- One of six folding panels on a satellite, each with seven bought cells in series. Two wings of three; one design should suit every place.
- Datum: x along, y from mid-width. Room: x ±163.5, width 75 at most between the hinge knuckles.
- Cell: 39.5 (x) x 69, corners at its low-x end cropped by 9, contact tabs 1.8 long at the other end, at y ±15 to ±21.
- Hinges and stops have 3 mm spigots, 1.5 high, clamped by M2 screws: x -148.5, -106, -63.5, -17, -7.5, 35, 77.5, 120 at y ±33.75; also (-17, ±22).
- 2.3 mm tie posts at x -108.5, -66, 75, 117.5 on y 0.
- Flexible leads with 13 mm clamps cross at x -17; the clamps lie at y ±30 to ±32.
- 42 g at launch, about 41 N a panel. Vacuum and sun.
- Twelve a year.

The panel is both structure and wiring, so it is a circuit board: FR4, routed and drilled by the board maker. At 1.6 mm it stands 0.1 mm above the spigots, so each screw clamps the board and not the spigot. The usual tolerance of ±10% breaks this: a board of 1.44 mm lies 0.06 mm below the spigots and stays loose. The order must ask for at least 1.55 mm, and each board is measured at its holes before cells go on.

Seven cells at 42.5 mm pitch would fill the length evenly, but the leads need their own way across. I split the cells into three and four, with a strip of 16.5 mm around x -17 for the 13 mm clamps. That gives a board of 316 x 74.5 mm. The third cell's tabs reach 1.8 mm into the strip, to x -23.2, and a clamp reaches x -23.5; they clear each other because the clamp lies 9 mm further out in y.

The hinge holes fall in the cells' cropped corners, so the hinges cost no cell area. The tie holes, 2.4 mm, lie in the 3 mm gaps between cells.

All 18 spigot holes, 3.2 mm wide, are drilled in every board, though no single place uses them all. One board then serves all six places, and at twelve a year that saves two further designs and their spares.

The part in build123d (millimetres):

```python
"""Solar panel."""

from itertools import product as grid
from build123d import *

PANEL_X, PANEL_PITCH, PANEL_T, FOLD_GAP = (-155, 161), 78.5, 1.6, 4
PANEL_W = PANEL_PITCH - FOLD_GAP
CELL = (39.5, 69)
CELL_PITCH = 42.5
CELL_X = [-149.5 + k * CELL_PITCH for k in range(3)] + [-8.5 + k * CELL_PITCH for k in range(4)]
STRIP_X = -17
EAR_U = 5.5
PAD_Y = 22
EAR_X = [x + 1 for x in CELL_X]  # hinge screws stand in the cells' cropped corners
EAR_Y = PANEL_PITCH / 2 - EAR_U
PANEL_HOLES = [*grid(EAR_X + [STRIP_X], (-EAR_Y, EAR_Y)), (STRIP_X, -PAD_Y), (STRIP_X, PAD_Y)]
SPIGOT_HOLE = 3.2
TIE_X = [CELL_X[k] - (CELL_PITCH - CELL[0]) / 2 for k in (1, 2, 5, 6)]
TIE_POST = (2.3, 1)
POST_PLAY = 0.1
CUT = Mode.SUBTRACT


def patch(x0, x1, y0, y1, r=0, mode=Mode.ADD):
    """A rectangle between its sides, in the open sketch."""
    with Locations(((x0 + x1) / 2, (y0 + y1) / 2)):
        if r:
            RectangleRounded(abs(x1 - x0), abs(y1 - y0), r, mode=mode)
        else:
            Rectangle(abs(x1 - x0), abs(y1 - y0), mode=mode)


def discs(spots, d, mode=CUT):
    with Locations(*spots):
        Circle(d / 2, mode=mode)


with BuildPart() as panel:
    with BuildSketch():
        patch(*PANEL_X, -PANEL_W / 2, PANEL_W / 2, 1)
        discs(PANEL_HOLES, SPIGOT_HOLE)
        discs([(x, 0) for x in TIE_X], TIE_POST[0] + POST_PLAY)
    extrude(amount=PANEL_T)

result = panel.part
```
